A hand strap on a tablet case is set by pressing its free end down on the strap's own loop-faced span. This piece, sewn under the free end, does the gripping.

Take the rounded tip of the free end as zero. The strap is straight-sided from about 12 mm on, and bends round a pin at 78 mm. Edging tape leaves 29 mm clear across its width, and stands 0.4 mm proud on each of the two faces that meet. A thick hand draws the free end back, so that up to 11 mm of the grip, at the end towards the pin, may lift off.

The grip must hold 38 N in shear; reckon on 7 N/cm². It is opened and closed several times a shift. Quantity: 30,000 a year.

Hook tape, die-cut, is the natural mate for a loop face and opens without tools.

38 N at 7 N/cm² needs 5.4 cm². At 28 mm wide, which just fits between the edgings, that is about 20 mm of length, and 11 mm more may lift off. I make it 45 mm long: with 34 mm still gripping it holds about 65 N, which leaves room for worn hooks and a careless press.

The tape is 1.5 mm thick. The two edgings together hold the faces 0.8 mm apart, so thinner tape than that would not reach the loops.

It starts about 6 mm from the tip, which leaves a free end to get a finger under. The corners are rounded to 8 mm so that they follow the rounded tip and don't start to peel.

The part in FreeCAD (millimetres):

```python
"""Hook patch.

The origin is the middle of the hook face, about 29 mm from the strap's tip; X runs towards the pin, and the hooks face down.
"""

import FreeCAD as App
import Part
from FreeCAD import Vector

HOOK_L = 45
HOOK_W = 28
HOOK_R = 8
HOOK_T = 1.5

patch = Part.makeBox(HOOK_L, HOOK_W, HOOK_T, Vector(-HOOK_L / 2, -HOOK_W / 2, 0))
corners = [e for e in patch.Edges if abs(e.tangentAt(e.FirstParameter).z) > 0.99]
result = patch.makeFillet(HOOK_R, corners)

Part.show(result)
```
